An outdoor patrol robot, at most 800 wide and 1,200 long, needs the cover of its car-like base, from 112 above the floor to a roof 490 high behind and 265 at the nose; 100 a year, with little money for tools, in rain, sun and light bumps. From the floor under its middle (x right, y forward), 280 x 80 wheels stand at x ±283, y -263 and 297, rise 20 and, in front, steer 30 degrees; supports rise from a deck 336 high at x ±270, y -226, -20 and 206; and a tower 590 x 720 at its foot, from y -328 to 392, hides the roof's middle, through which a mast and electronics pass. Keep free: the flanks between the wheels for doors, headlamps (x ±150 to 296, z 152 to 284), tail lamps (x ±151 to 261, z 175 to 298), a charging box at the tail (202 wide, z 254 to 368), a rear bumper (266 wide at the cover's lower edge, up to z 163) and a scanner's view at the nose (298 wide there, up to z 222).

At a metre long and 100 a year, an injection tool can't pay, so I form the cover from ASA sheet, which stands sun, over one upright tool, and paint it. The wall is 3 mm.

The shape has to leave that tool. The flanks lean in by about 1.5 degrees, and the wheel arches flare only outward, by about 15, with a lip rounded at 10. An inward return would lock the skin on.

Everything else is routed from five sides. The roof gets a 605 x 500 opening with round ends, smaller than the tower's foot, so the tower hides its edge. Each flank loses one large piece, door opening and both arches together. That gives access to the battery and lets the steered tyres swing out past the skin. Lamps, charging box, bumper and scanner get openings of their own in nose and tail. The nose's lower corners are cut off outside x ±288, up to z 135, where the front bumper's wings end.

CAD program (build123d, mm):

```python
"""Base shell."""

import math
from bisect import bisect
from functools import cache
from itertools import accumulate
from build123d import *

SIDES = (1, -1)  # right, left
CUT = Mode.SUBTRACT
FRONT_Y = 297
WALL = 3  # of the formed skins
SKIRT_Z, PLUG_Z = 112, 90  # lower edge of the shell, and of the tool that forms it
ROOF = [(-490, 486), (-340, 492), (-150, 497), (0, 486), (200, 446), (300, 412), (390, 374), (460, 333), (520, 295), (570, 264)]  # y, z
BASE_RINGS = [  # share of the way up from PLUG_Z to the roof, half width, tail y, nose y, fullness behind, fullness ahead
    (0.00, 339, -482, 544, 5.2, 6.4),
    (0.27, 336, -475, 541, 5.0, 6.4),
    (0.51, 333.5, -459, 537, 4.9, 6.4),
    (0.68, 331.5, -439, 532, 4.9, 6.4),
    (0.85, 326, -410, 524, 4.6, 6.0),
    (0.93, 319, -387, 513, 3.9, 5.3),
    (0.975, 306, -362, 474, 2.9, 3.8),
    (1.00, 286, -330, 388, 2.2, 2.2),
    (1.012, 240, -280, 300, 2.0, 2.0),
]
CROWN_Z = 508  # top of the tool, inside the tower's opening
LIP_X, LIP_ROUND, LIP_LAND, LIP_SLOPE, BROW_BLEND = 354, 10, 4, 55, 42  # flared arches
LIP_FOLLOWS = 0.75  # how much of the flank's curve a lip takes on
REAR_ARCH, FRONT_ARCH = (-255, 146, 169), (FRONT_Y, 152, 157)  # y, z, radius
TOWER_RINGS = [  # z, half width, tail y, nose y, fullness
    (350, 320, -400, 410, 2.05),
    (430, 305, -360, 358, 2.05),
    (490, 293, -332, 328, 2.05),
    (540, 283, -311, 309, 2.07),
    (600, 274, -294, 294, 2.1),
    (735, 259, -268, 274, 2.17),
    (875, 246, -247, 260, 2.25),
    (1040, 232, -224, 245, 2.3),
    (1140, 224, -213, 235, 2.28),
    (1175, 218, -209, 227, 2.2),
    (1200, 208, -205, 212, 2.08),
    (1222, 194, -197, 193, 2.0),
    (1270, 160, -173, 149, 2.0),
]
DOOR_LINE = [(-244, 100, 0), (-246, 290, 0), (-257, 460, 28), (-90, 471, 700), (125, 437, 700), (295, 372, 25), (318, 285, 0), (318, 100, 0)]
DECK_OPENING, DECK_OPENING_Y = (605, 500), 18
TAIL_LAMP = [(151, 175, 6), (241, 177, 6), (261, 296, 6), (207, 298, 6), (152, 240, 6)]
HEADLAMP = [(150, 274, 6), (184, 152, 14), (262, 154, 30), (296, 274, 10), (280, 284, 10)]
REAR_BUMPER = [(-138, 100, 0), (138, 100, 0), (113, 163, 8), (-113, 163, 8)]
NOSE_NOTCH = [(-152, 100, 0), (152, 100, 0), (122, 222, 12), (-122, 222, 12)]
WING_TOP_Z = 135
WING_END_X = 288
FLAP_OPENING = [(-96, 254, 8), (96, 254, 8), (101, 368, 8), (-101, 368, 8)]
X, Y, Z = Vector(1, 0, 0), Vector(0, 1, 0), Vector(0, 0, 1)


def outline(corners, grow=0):
    """A face through corners (u, v) or (u, v, radius), made larger all round by grow."""
    with BuildLine() as line:
        radii = [c[2] if len(c) > 2 else 0 for c in corners]
        points, ends = [Vector(c[0], c[1]) for c in corners], []
        for before, point, after, radius in zip(points[-1:] + points, points, points[1:] + points[:1], radii):
            back, on = (before - point).normalized(), (after - point).normalized()
            run = radius / math.tan(math.radians(back.get_angle(on)) / 2)
            ends.append((point + back * run, point + on * run))
            if radius:
                TangentArc(*ends[-1], tangent=-back)
        for a, b in zip(ends, ends[1:] + ends[:1]):
            if (a[1] - b[0]).length > 1e-4:
                Line(a[1], b[0])
    face = Face(line.wire().offset_2d(grow, Kind.INTERSECTION) if grow else line.wire())
    return face if face.normal_at().Z > 0 else -face


def flipped(corners, side=-1):
    return [(side * c[0], *c[1:]) for c in corners]


def box_line(u0, u1, v0, v1, radius=0):
    return [(u0, v0, radius), (u1, v0, radius), (u1, v1, radius), (u0, v1, radius)]


def from_side(face, side, inner):
    """An outline (y, z) drawn through a flank, from x = inner outward: its sketch, and the way out."""
    return Plane.YZ.offset(side * inner) * face, X * side


def from_end(face, end, inner):
    """An outline (x, z) drawn through the nose (1) or the tail (-1)."""
    return Plane.XZ.offset(-end * inner) * face, Y * end


def prism(opening):
    face, way = opening
    return Solid.extrude(face, way * 300)


def table(rows, at):
    """The row at that value of the first column, on curves through the rows that never overshoot them."""
    k = min(max(bisect([r[0] for r in rows], at) - 1, 0), len(rows) - 2)
    rate = lambda i: [(v - u) / (rows[i + 1][0] - rows[i][0]) for u, v in zip(rows[i], rows[i + 1])]
    mean = lambda a, b: [2 * p * q / (p + q) if p * q > 0 else 0 for p, q in zip(a, b)]
    first, last = mean(rate(max(k - 1, 0)), rate(k)), mean(rate(k), rate(min(k + 1, len(rows) - 2)))
    h = rows[k + 1][0] - rows[k][0]
    t = (at - rows[k][0]) / h
    return [(1 + 2 * t) * (1 - t) ** 2 * a + t * (1 - t) ** 2 * h * p + t * t * (3 - 2 * t) * b + t * t * (t - 1) * h * q
            for a, b, p, q in zip(rows[k], rows[k + 1], first, last)][1:]


def root(f, low, high):
    """Where f changes its sign between low and high."""
    below = f(low) < 0
    for _ in range(36):
        mid = (low + high) / 2
        low, high = (mid, high) if (f(mid) < 0) == below else (low, mid)
    return mid


def polar(radius, angle):
    return radius * math.cos(math.radians(angle)), radius * math.sin(math.radians(angle))


def oval(angle, fullness):
    """A point of the unit superellipse."""
    c, s = polar(1, angle)
    k = (abs(c) ** fullness + abs(s) ** fullness) ** (-1 / fullness)
    return c * k, s * k


BASE_RUN = [0, *accumulate(math.hypot(400 * (b[0] - a[0]), b[1] - a[1], (b[3] - a[3]) / 2) for a, b in zip(BASE_RINGS, BASE_RINGS[1:]))]
BASE_ROWS = [(run, *ring) for run, ring in zip(BASE_RUN, BASE_RINGS)]


def base_point(run, angle):
    """The base's outside: run counts up from the tool's lower edge, angle from the right flank toward the nose."""
    share, half, tail, nose, behind, ahead = table(BASE_ROWS, run)
    front = 0.5 + 0.5 * math.tanh(4 * math.sin(math.radians(angle)))
    c, s = oval(angle, behind + (ahead - behind) * front)
    y = s * (-tail + (nose + tail) * front)
    return Vector(half * c, y, PLUG_Z + share * (table(ROOF, y)[0] - PLUG_Z))


def tower_point(z, angle):
    """The tower's outside."""
    half, tail, nose, fullness = table(TOWER_RINGS, z)
    c, s = oval(angle, fullness)
    return Vector(half * c, s * (-tail + (nose + tail) * (1 + s) / 2), z)


def normal(skin, u, angle):
    return (skin(u, angle + 0.2) - skin(u, angle - 0.2)).cross(skin(u + 0.5, angle) - skin(u - 0.5, angle)).normalized()


def skin_rings(skin, first, last, count, step, depth):
    """Sections of a skin, that deep under its outside; the first lies level, and so does the tower's last."""
    rings = []
    for k in range(count + 1):
        u, points = first + (last - first) * k / count, []
        for angle in range(-90, 91, step):
            n = normal(skin, u, angle)
            if k == 0 or (k == count and skin is tower_point):
                n = Vector(n.X, n.Y, 0) / (1 - n.Z ** 2)
            p = skin(u, angle) - n * depth
            points.append(Vector(p.X if abs(angle) < 90 else 0, p.Y, p.Z))
        rings.append(points)
    return rings


def lofted(rings):
    """The solid through the right halves of its sections."""
    wires = []
    for points in rings:
        ends = [Vector(points[1].X, 0, 0), Vector(-points[-2].X, 0, 0)]
        left = [Vector(-p.X, p.Y, p.Z) for p in points[::-1]]
        wires.append(Wire([Edge.make_spline(half, ways, parameters=list(range(len(points))), scale=False) for half, ways in ((points, ends), (left, ends[::-1]))]))
    return Solid.make_loft(wires)


@cache
def base_body(depth=0):
    rings = skin_rings(base_point, 0, BASE_RUN[-1], 24, 5, depth)
    for size, level in ((1 - 0.08 * k, (k / 8) ** 2) for k in range(1, 9)):
        roof = [Vector(p.X * size, p.Y * size, p.Z + table(ROOF, p.Y * size)[0] - table(ROOF, p.Y)[0]) for p in rings[24]]
        rings.append([p + Z * (CROWN_Z - depth - p.Z) * level for p in roof])
    return lofted(rings)


def in_base(p):
    """Negative inside the base's body, positive outside."""
    share = (p.Z - PLUG_Z) / (table(ROOF, p.Y)[0] - PLUG_Z)
    if share > 1:
        return 1
    _, half, tail, nose, behind, ahead = table(BASE_ROWS, table([(r[1], r[0]) for r in BASE_ROWS], share)[0])
    fullness, end = (ahead, nose) if p.Y > 0 else (behind, tail)
    return abs(p.X / half) ** fullness + (p.Y / end) ** fullness - 1


def flank_x(y, z):
    return root(lambda x: in_base(Vector(x, y, z)), 0, 400)


def lip_section(arch, angle):
    """The middle of the lip's round at that angle of a right arch, how far the lip leans with the flank, and the way at any lean."""
    y, z, radius = arch
    out = Vector(0, *polar(1, angle))
    edge = Vector(0, y, z) + out * (LIP_LAND + (radius / abs(out.Y) if out.Z < 0 else radius))
    past, x = edge + out * LIP_ROUND, flank_x(edge.Y, edge.Z)
    lean = math.degrees(math.atan(LIP_FOLLOWS * (x - flank_x(past.Y, past.Z)) / LIP_ROUND))
    return edge + X * (LIP_X + (x - BASE_RINGS[0][1]) * LIP_FOLLOWS - LIP_ROUND), lean, lambda a: out * polar(1, a)[0] - X * polar(1, a)[1]


def brow(arch, depth):
    """The flare over a right wheel: a rounded lip that blends into the flank."""
    low = math.degrees(math.asin((arch[1] - SKIRT_Z + 13) / arch[2])) + depth / 5
    sections = []
    for k in range(31):
        hub, lean, way = lip_section(arch, -low + (180 + 2 * low) * k / 30)
        steep = LIP_SLOPE + lean
        lip = hub + way(steep - 90) * LIP_ROUND
        knee = lip + way(steep) * root(lambda s: in_base(lip + way(steep) * s), 0, 70)
        fall = root(lambda a: in_base(knee + way(a) * BROW_BLEND), -20, 120) + 9
        knee -= way((steep + fall) / 2 - 90) * (depth / math.cos(math.radians(steep - fall) / 2))
        foot = knee + way(fall) * BROW_BLEND
        top, mid, lip = (hub + way(a - 90) * (LIP_ROUND - depth) for a in (lean, (lean + steep) / 2, steep))
        bore = top - way(lean) * (24 - depth) / math.cos(math.radians(lean))
        corners = [foot, bore - way(0) * 40 + X * (240 - depth - bore.X), bore, top]
        sections.append(Wire([Edge.make_three_point_arc(top, mid, lip), Edge.make_bezier(lip, knee - way(steep) * 3, foot),
                              *(Edge.make_line(a, b) for a, b in zip(corners, corners[1:]))]))
    return Solid.make_loft(sections)


@cache
def base_plug(depth=0):
    """The base with its four flares, as one solid."""
    brows = [brow(arch, depth) for arch in (REAR_ARCH, FRONT_ARCH)]
    return base_body(depth).fuse(*brows, *(b.mirror(Plane.YZ) for b in brows))


def layer(low, high):
    return Solid.make_box(1400, 1400, high - low, Plane((-700, -700, low)))


def arch_line(arch):
    y, z, radius = arch
    return outline([(y - radius, 100), (y + radius, 100), (y + radius, z + radius, radius), (y - radius, z + radius, radius)])


def base_openings():
    """What is routed out of the formed base shell."""
    flank = outline(DOOR_LINE).fuse(arch_line(REAR_ARCH), arch_line(FRONT_ARCH)).clean().face()
    length, width = DECK_OPENING
    deck = outline(box_line(-width / 2, width / 2, DECK_OPENING_Y - length / 2, DECK_OPENING_Y + length / 2, width / 2))
    openings = [(Plane.XY.offset(360) * deck, Z), from_end(outline(REAR_BUMPER), -1, 400), from_end(outline(FLAP_OPENING), -1, 400), from_end(outline(NOSE_NOTCH), 1, 400)]
    for side in SIDES:
        openings += [from_side(flank, side, 270), from_end(outline(flipped(TAIL_LAMP, side)), -1, 380), from_end(outline(flipped(HEADLAMP, side)), 1, 400),
                     from_end(outline(flipped(box_line(WING_END_X, 370, 95, WING_TOP_Z, 6), side)), 1, 440)]
    return openings


@cache
def make_base_shell():
    with BuildPart() as shell:
        add(base_plug())
        add(layer(0, SKIRT_Z), mode=CUT)
        add([prism(opening) for opening in base_openings()], mode=CUT)
        add(base_plug(WALL), mode=CUT)
    return shell.part


result = make_base_shell()
```
